In our DNA extractor, 24 magnet rods hang from an aluminium frame and dip into plastic sleeves. This part joins one rod to the frame. Heights run down from its seat's floor.

The seat is a 6.1 mm bore, 3 mm deep, in the frame's underside. A 3.4 mm hole continues up through the remaining 5 mm of plate.

The rod is a tube of 4 mm outside and 3.2 mm inside diameter, from 10 to 71 mm down. The magnet in it begins at 20.6 mm. Tube and magnet weigh 5 g together.

At the rod's tip the sleeve leaves only 0.3 mm a side, so the rod must hang straight. At the bottom of the stroke another frame, with 5.5 mm holes for the rods, comes up to 14 mm below the seat's floor.

The chamber is damp and wiped with ethanol. We need 14,400 a year.

What matters here is straightness: the tip hangs 71 mm below the seat and has 0.3 mm of room. An error of 0.025 mm across the 6 mm top face would use it all (0.025 / 6 x 71 = 0.3 mm), so that face must be square to the axis.

I turn the stem from 6 mm bright bar in 304 stainless, which stands ethanol and damp. The 10 mm body keeps the bar's diameter and stops 4 mm above the lower frame, whose holes it could not enter.

Below it a spigot, 3.15 mm in diameter and 10 mm long, is bonded into the tube and ends 0.6 mm short of the magnet. The 0.05 mm of play is for adhesive, but alone it would let the tip swing about 0.3 mm. The tube's end therefore seats against the 6 mm shoulder, which squares it.

On a plain spigot it wouldn't seat. Turning leaves a radius of 0.1 to 0.2 mm in the corner between spigot and shoulder, where the tube has only 0.025 mm of room a side, so the tube would ride on the radius, 0.03 to 0.1 mm short of the shoulder. A groove 0.5 mm wide and 0.3 mm deep clears that corner. It leaves a neck of 2.55 mm, ample for 5 g.

The tube is also welded shut at its tip, so a round spigot would squeeze the air above the magnet from 10.6 mm of bore into 0.6 mm, and that air would push the tube off again or blow channels through the adhesive. A flat 0.2 mm deep runs along the spigot into the groove and lets the air out until the tube seats. The flat is kept free of adhesive, and a bead of adhesive round the seated tube's end then keeps the damp out.

An M3 thread in the top takes a screw through the frame.

The model, in CadQuery:

```python
"""Rod stem."""

import cadquery as cq

STEM_D = 6
STEM_L = 10
STEM_THREAD = (3, 6)
SPIGOT_D = 3.15
SPIGOT_L = 10
GROOVE_W = 0.5
GROOVE_DEEP = 0.3
FLAT_DEEP = 0.2
THREAD_PITCH = {3: 0.5, 4: 0.7, 5: 0.8, 6: 1}


def blind_thread(body, d, depth):
    pitch = THREAD_PITCH[d]
    return (
        body.faces(">Z").workplane(origin=(0, 0, 0)).hole(d, depth)
        .faces(">Z").workplane(origin=(0, 0, 0)).hole(d - pitch, depth + 3 * pitch)
    )


stem = (
    cq.Workplane("XY")
    .circle(STEM_D / 2)
    .extrude(-STEM_L)
    .faces("<Z")
    .workplane()
    .circle(SPIGOT_D / 2 - GROOVE_DEEP)  # the groove lets the tube's end reach the shoulder
    .extrude(GROOVE_W)
    .faces("<Z")
    .workplane()
    .circle(SPIGOT_D / 2)
    .extrude(SPIGOT_L - GROOVE_W)
    .faces("<Z")
    .edges()
    .chamfer(0.3)
)

# Cuts the flat that lets air out of the tube; it runs out in the groove
air_flat = (
    cq.Workplane("XY", origin=(SPIGOT_D / 2 - FLAT_DEEP, 0, -STEM_L - SPIGOT_L))
    .box(1, SPIGOT_D, SPIGOT_L - GROOVE_W / 2, centered=(False, True, False))
)

result = blind_thread(stem.cut(air_flat), *STEM_THREAD)
```
